The end panel of a mobile robot's skirt comes off for service. At each fixing point a small part must pass the screw's force to the frame and keep the screw head out of harm's way.

Measured from the panel's outside face:
- The panel is 3 mm steel with a 26.6 mm hole. Sheet edges behind it stop it moving inward.
- A steel post stands 12 mm behind the face, 20 mm thick, with an M8 thread on the hole's axis.
- Nothing may stand more than 3 mm proud, and the screw head must lie below the part's own surface.
- The panel must not be dished when the screw is tight.
- People and trolleys brush past; floors are mopped.
- The fixing is undone with a hexagon key.

Needed: 600 a year.

There are 9 mm of air between panel and post, so a screw pulled straight on to the panel would dish it. This cup reaches through the hole and stands on the post: its 26 mm body is 12 mm deep and takes the screw's force itself. A 32 mm rim, 2 mm high, overlaps the panel by 2.7 mm all round and keeps it in.

The recess is 16 mm wide and 8 mm deep. An M8 button head, 14 mm wide and 4.4 high, ends 3.6 mm below the rim. Under it are 6 mm of floor with a 9 mm hole.

Every surface is round about one axis, so the cup is turned from 6061-T6 bar. The rim's outer edge has a 1 mm chamfer for those who brush past. Powder coating protects it from mop water.

CAD program (build123d, mm):

```python
"""End cup."""

import math
from build123d import *

CLEAR = {3: 3.4, 4: 4.5, 5: 5.5, 6: 6.6, 8: 9, 10: 11, 12: 13.5}  # clearance holes, ISO 273 medium
CUP_DEEP = 12
CUP_RIM = 2
END_CUP = (32, 26)
CUP_SINK = (16, 8)
CUP_FLOOR = CUP_RIM - CUP_SINK[1]


def cup_section(rim, body):
    return ([(body - 1, -CUP_DEEP), (body, 0.5 - CUP_DEEP), (body, 0), (rim, 0), (rim, CUP_RIM - 1), (rim - 2, CUP_RIM)],
            [(CUP_SINK[0], CUP_RIM), (CUP_SINK[0], CUP_FLOOR), (CLEAR[8], CUP_FLOOR), (CLEAR[8], -CUP_DEEP)])


def outline(points, mode=Mode.ADD):
    """A polygon; a third number rounds that corner."""
    corners = [Vector(*p[:2]) for p in points]
    start = (corners[-1] + corners[0]) / 2
    add(Face(Wire(rounded_line([start, *corners, start], [p[2] if len(p) > 2 else 0 for p in points]))).clean(), mode=mode)


def rounded_line(points, radii):
    edges, here = [], points[0]
    for a, b, c, r in zip(points, points[1:], points[2:], radii):
        u, v = (a - b).normalized(), (c - b).normalized()
        half = math.radians(u.get_angle(v)) / 2
        p, q = b + u * (r / math.tan(half)), b + v * (r / math.tan(half))
        edges.append(Edge.make_line(here, p))
        if r:
            edges.append(Edge.make_three_point_arc(p, b + (u + v).normalized() * (r / math.sin(half) - r), q))
        here = q
    return [*edges, Edge.make_line(here, points[-1])]


def spun(outside, inside=(), mode=Mode.ADD):
    """Revolves a section about z."""
    points = [*outside, *(inside or [(0, outside[-1][1]), (0, outside[0][1])])]
    with BuildSketch(Plane.XZ) as half:
        outline([(d / 2, *rest) for d, *rest in points])
    revolve(half.sketch, Axis.Z, mode=mode)


with BuildPart() as cup:
    spun(*cup_section(*END_CUP))

result = cup.part
```
